On a welding robot a fixed upright tube stands in the middle of a turning housing. The gap between them leads straight down to a lip seal, and weld dust falls on it. We need something on the tube that keeps the dust out. Measure from the tube's top face.

- Tube: 67.96 mm outside, 60 mm inside. Its outer edge slopes in 0.8 mm over the top 2 mm.
- Housing: 72 mm bore, with its highest face 11 mm below the tube's top. It swings ±180° and must not touch.
- A wall of the housing passes 48 mm from the axis.
- A 30 mm cable bundle comes up through the tube, leans over its edge and twists. It must not chafe.
- There is no room for tools beside the tube, but a long bolt can be passed through it.
- Quantity: 300 a year.

A plain turned ring does both jobs, as a roof over the gap and as a mouth for the cables. It carries no load, so aluminium will do, left bare.

It is pressed on. The socket is 67.88 mm, 0.08 mm under the tube. It reaches 8 mm down and grips about 5.5 mm, below the tube's sloping edge; a bolt through the tube draws it down. That avoids screws where no driver reaches.

The skirt is 84 mm across and overhangs the 72 mm bore by 6 mm all round. It ends 3 mm above the housing's highest face and stays 6 mm inside the passing wall. The outer top slopes at 45°, so dust slides off outward.

The hole is 59 mm, just smaller than the tube, so the cables touch the cap and never the tube's edge. Its upper rim is rounded to 4 mm.

CAD program (build123d, mm):

```python
"""Dust cap."""

import math
from functools import cache
from build123d import *

LEAD = -0.5
TIGHT, SLIP = 0.01, 0.02  # on a shaft's radius: a press fit, and a pilot's clearance
SWING_SEAL = (68, 90, 10)
GUARD_R = SWING_SEAL[0] / 2 - SLIP
DUST_CAP = [(29.5, 0, 1), (GUARD_R - 4 * TIGHT, 0), (GUARD_R - 4 * TIGHT, -8, LEAD), (42, -8, LEAD), (42, 0, 2), (36, 6, 2), (29.5, 6, 4)]  # from the top of the guard tube


def outline(points, radius=0.0):
    """A face through the points; radius rounds the corners that have no third number."""
    spots, corners, edges = [Vector(*p[:2]) for p in points], [], []
    for k, at in enumerate(spots):
        r = points[k][2] if len(points[k]) > 2 else radius
        back, on = (spots[k - 1] - at).normalized(), (spots[(k + 1) % len(spots)] - at).normalized()
        half = math.radians(back.get_angle(on)) / 2
        if r > 0:
            corners.append((at + back * (r / math.tan(half)), at + (back + on).normalized() * (r / math.sin(half) - r), at + on * (r / math.tan(half))))
        else:
            corners.append((at - back * r, at - on * r) if r else (at,))
    for corner, following in zip(corners, corners[1:] + corners[:1]):
        if len(corner) > 1:
            edges.append(Edge.make_three_point_arc(*corner) if len(corner) > 2 else Edge.make_line(*corner))
        edges.append(Edge.make_line(corner[-1], following[0]))
    face = Face(Wire(edges))
    return face if face.normal_at().Z > 0 else -face


def turned(profile, plane=Plane.XY, mode=Mode.ADD):
    """Revolves the (radius, height) profile about the plane's normal."""
    section = Plane(plane.origin, plane.x_dir, -plane.y_dir) * outline(profile)
    return revolve(section, Axis(plane.origin, plane.z_dir), mode=mode)


def drill(*tables):
    """Cuts the holes. Under a blind thread or reamed hole the drill goes on a little."""
    for holes in tables:
        r, floor = holes.d / 2, -holes.depth
        profile = [(0, 0), (r - LEAD, 0), (r, LEAD), (r, floor)] if holes.kind == "bore" else [(0, 0), (r, 0), (r, floor)]
        if holes.kind == "drill" and not holes.through:
            floor -= 0.6 * r
        elif holes.kind in ("tap", "ream") and not holes.through:
            core = r - (holes.pitch or 0.2) / 2
            profile += [(core, floor), (core, floor := floor - (3 * holes.pitch or 1))]
        with BuildPart(mode=Mode.PRIVATE) as cutter:
            turned([*profile, (0, floor)])
        add([holes.plane.location * Pos(*spot) * cutter.part for spot in holes.spots], mode=Mode.SUBTRACT)


def lathed(profile, *tables):
    """A round piece with its holes."""
    with BuildPart() as piece:
        turned(profile)
        drill(*tables)
    return piece.part


@cache
def make_dust_cap():
    """It roofs the gap over the swing seal, and gives the harness a round mouth."""
    return lathed(DUST_CAP)


result = make_dust_cap()
```
